Below the table of a rate machine, one part must join the shaft to its motor's rotor, its encoder ring and its slip ring.

Stations run from the shaft's end face, away from the table. The shaft has a 46 mm bore, a spigot of 53.94 mm, 3 long, and six M5 threads on a 66 mm circle. The rotor ring has a 98 mm bore, is 29 mm long and starts at station 9. The encoder ring, 80 mm bore and 10 thick, seats at station 68 with six M3 screws on a 90 mm circle. The slip ring's flange seats at station 80 with three M3 screws on a 66 mm circle, and its 44 mm drum reaches back into the shaft.

The motor's fixed windings leave 120 mm of free diameter. Peak torque is 25 N m, and the encoder must run true. Yearly need: 12.

Everything here is round and concentric, so the hub is turned from C45 tube, 80 mm long, with a 46 mm bore that clears the slip ring's drum. A recess of 54 mm, 4 deep, centres it on the shaft's spigot.

The outside steps down along the axis. A 106 mm flange, 9 mm long, is the rotor's stop and stays 7 mm inside the windings. The rotor is bonded onto the 97.94 mm seat: 25 N m over a 98 × 29 mm joint is only 0.06 MPa. The encoder ring sits on a 79.94 mm register and against the shoulder at station 68. This register and the shaft's spigot each have 0.06 mm of play, so by themselves they could leave the ring 0.06 mm off the axis. First the hub and then the ring must be set true with a dial gauge before their screws are tightened.

Six M5 screws hold the hub to the shaft. Their heads are sunk 60 mm, which leaves 20 mm under them, so ordinary 30 mm screws reach the threads. The slip ring's M3 threads lie between them on the same circle. The price is a wall of only 2 mm between the counterbores and the encoder's register, so that register is finished with light cuts.

The model, in CadQuery:

```python
"""Inner hub. z is the brief's station plus 137: it counts from the shaft's other end, so the shaft's end face lies at z = 137."""

import cadquery as cq

SLIP = 0.06  # a spigot under its bore
INNER_END = 137  # the shaft's end
SHAFT_BORE = 46
INNER_ROTOR_BORE = 98
INNER_RING_BORE, INNER_RING_PCD = 80, 90
INNER_RING_AT, INNER_HUB_END, INNER_ROTOR_AT = 205, 217, 146
SHAFT_END_PCD = 66
INNER_SLIP_PCD = 66

bore_r = SHAFT_BORE / 2
rotor_r = (INNER_ROTOR_BORE - SLIP) / 2
ring_r = (INNER_RING_BORE - SLIP) / 2

# a turned section as radius and station, with its chamfers cut
INNER_HUB = [
    (27, INNER_END + 0.5),
    (27.5, INNER_END),
    (52, INNER_END),
    (53, INNER_END + 1),
    (53, INNER_ROTOR_AT - 0.5),
    (52.5, INNER_ROTOR_AT),
    (rotor_r, INNER_ROTOR_AT),
    (rotor_r, INNER_RING_AT - 0.5),
    (rotor_r - 0.5, INNER_RING_AT),
    (ring_r, INNER_RING_AT),
    (ring_r, INNER_HUB_END - 0.5),
    (ring_r - 0.5, INNER_HUB_END),
    (bore_r + 0.5, INNER_HUB_END),
    (bore_r, INNER_HUB_END - 0.5),
    (bore_r, INNER_END + 4),
    (27, INNER_END + 4),
]

hub_end = cq.Workplane("XY", origin=(0, 0, INNER_HUB_END))
ring_seat = cq.Workplane("XY", origin=(0, 0, INNER_RING_AT))

result = (
    cq.Workplane("XZ")
    .polyline(INNER_HUB)
    .close()
    .revolve(360, (0, 0, 0), (0, 1, 0))
    # M5 bolts into the shaft's end, counterbored
    .copyWorkplane(hub_end)
    .polarArray(SHAFT_END_PCD / 2, 30, 360, 6)
    .cboreHole(5.5, 10, 60)
    # M3 taps for the ring: thread 9 deep, core drilled to 11
    .copyWorkplane(ring_seat)
    .polarArray(INNER_RING_PCD / 2, 0, 360, 6)
    .cboreHole(2.5, 3, 9, depth=11)
    # M3 taps for the slip ring's flange
    .copyWorkplane(hub_end)
    .polarArray(INNER_SLIP_PCD / 2, 60, 360, 3)
    .cboreHole(2.5, 3, 9, depth=11)
)
```
